Design the piston of a small double-acting air cylinder with a 25 mm bore, 2 to 7 bar and 8.3 mm of stroke. Take the lower end face of the cylinder as zero. A boss 15 mm across rises from it to 2.9 and is the lower stop; the flat upper end at 14.8 is the other. In that upper end are a central recess, 8 mm across and 4 deep, and an air hole 8 mm from the axis that must never be covered. The other air hole opens in the bore's wall at 0.9, where the bore is widened to 26 mm; it is back to 25 mm at 2.2, and the piston's O-ring must stay above that. The 9.96 mm rod comes up through the boss and has an M3 thread in its end, with an O-ring of 4 × 1 mm sunk round it. The piston also carries a ring magnet, 23 × 18 × 2 mm, for a switch outside the cylinder, and an O-ring of 22 × 1.5 mm. Quantity: 1,000 a year.

The end faces leave 14.8 − 8.3 = 6.5 mm for the piston, so I make it 6.2 mm high and let it wrap round the boss. A cup of 15.4 mm, 2.6 deep, lands its floor on the boss with 0.3 mm left under the rim.

It is turned from 6061-T6 bar in two set-ups and anodised. The diameter is 24.8 mm, so the O-ring touches the bore and the metal runs clear. The ring's groove is 2 mm wide and 22.5 mm across at its floor. At the lower stop it begins at 3.5, above the widened part of the bore.

Below the groove, a 17.9 mm hub centres the magnet, which is glued on. The rod centres in a socket 1 mm deep, and an M3 screw clamps the 2.1 mm web to it, down on the small O-ring that keeps air from passing along the screw. The top is dished 0.5 mm over 19 mm, so the air hole stays open when the outer rim meets the upper stop.

The part in FreeCAD (millimetres):

```python
"""Piston. z = 0 is its lower rim, which at the lower stop is 0.3 above the cylinder's lower end face."""

import FreeCAD as App
import Part
from FreeCAD import Vector

CLEAR = {2.5: 2.7, 3: 3.4, 4: 4.5, 5: 5.5, 6: 6.6}
LEAD_IN = 0.3
EDGE = 0.2
BORE = 25
PISTON_D, PISTON_H = BORE - 0.2, 6.2
PISTON_GROOVE_D, PISTON_GROOVE_W, PISTON_GROOVE_AT = 22.5, 2, 3.2
PISTON_HUB_D, PISTON_HUB_H = 17.9, 2.2
PISTON_CUP_D, PISTON_CUP = 15.4, 2.6
PISTON_DISH_D, PISTON_DISH = 19, 0.5
SOCKET_D, SOCKET_DEPTH = 10, 1

PISTON_OUTSIDE = [(PISTON_HUB_D / 2 - LEAD_IN, 0), (PISTON_HUB_D / 2, LEAD_IN), (PISTON_HUB_D / 2, PISTON_HUB_H), (PISTON_D / 2 - LEAD_IN, PISTON_HUB_H),
                  (PISTON_D / 2, PISTON_HUB_H + LEAD_IN),
                  (PISTON_D / 2, PISTON_GROOVE_AT), (PISTON_GROOVE_D / 2, PISTON_GROOVE_AT),
                  (PISTON_GROOVE_D / 2, PISTON_GROOVE_AT + PISTON_GROOVE_W), (PISTON_D / 2, PISTON_GROOVE_AT + PISTON_GROOVE_W),
                  (PISTON_D / 2, PISTON_H - EDGE), (PISTON_D / 2 - EDGE, PISTON_H)]
PISTON_INSIDE = [(PISTON_DISH_D / 2, PISTON_H), (PISTON_DISH_D / 2, PISTON_H - PISTON_DISH),
                 (CLEAR[3] / 2, PISTON_H - PISTON_DISH), (CLEAR[3] / 2, PISTON_CUP + SOCKET_DEPTH),
                 (SOCKET_D / 2, PISTON_CUP + SOCKET_DEPTH), (SOCKET_D / 2, PISTON_CUP + LEAD_IN),
                 (SOCKET_D / 2 + LEAD_IN, PISTON_CUP), (PISTON_CUP_D / 2, PISTON_CUP), (PISTON_CUP_D / 2, 0)]

points = [Vector(x, 0, z) for x, z in PISTON_OUTSIDE + PISTON_INSIDE]
half_section = Part.Face(Part.makePolygon(points + points[:1]))
piston = half_section.revolve(Vector(0, 0, 0), Vector(0, 0, 1), 360)

result = piston
Part.show(result)
```
